A cell holder with a flat back, 57.5 × 32 mm, has to sit firmly on a board 22 mm high and 30 mm wide, although two screw heads stand 1.5 mm proud of that board. The heads have 5 mm flanges and lie 10.65 mm left and right of the board's middle, at mid-height. This part fills the gap between board and holder. Two 2.3 mm screws, 6 mm above and below the middle, run through holder and part into the board. A child prising out a cell pulls with 20 N at the holder's upper or lower end. 20,000 toys a year each use one.

The holder would otherwise rock on two screw heads. A packing as thick as the heads are high gives its back one level seat, so I laser-cut this from 1.5 mm plywood.

The flanges leave 16.3 mm between them. I make the part 14 mm wide, about 1.1 mm clear on each side. In height it uses the board's full 22 mm: the holder levers about the part's edge when a cell is prised out, and the farther that edge is from the screws, the less they are pulled.

The two holes are 2.5 mm, so the 2.3 mm screws pass freely and clamp the stack against the board. If they cut a thread here, they could hold the holder off its seat. The corners are rounded to 4 mm.

CAD program (CadQuery, mm):

```python
"""Spacer. Carries the holder's flat back between the rear plate's screw heads; the holder's screws pass freely and clamp it. Drawn lying flat: X points up the board, Z from the board to the holder."""

import cadquery as cq

SCREW_CLEAR = 2.5
PLATE_R = 4
REAR_H = 22
SPACER_W = 14
SPACER_PLY = 1.5  # as high as the rear plate's screw heads
HOLDER_SCREW_PITCH = 12

spacer = (
    cq.Workplane("XY")
    .rect(REAR_H, SPACER_W)
    .extrude(SPACER_PLY)
    .edges("|Z")
    .fillet(PLATE_R)
    .faces(">Z")
    .workplane(origin=(0, 0, SPACER_PLY))
    .rarray(HOLDER_SCREW_PITCH, 1, 2, 1)
    .hole(SCREW_CLEAR)
)

result = spacer
```
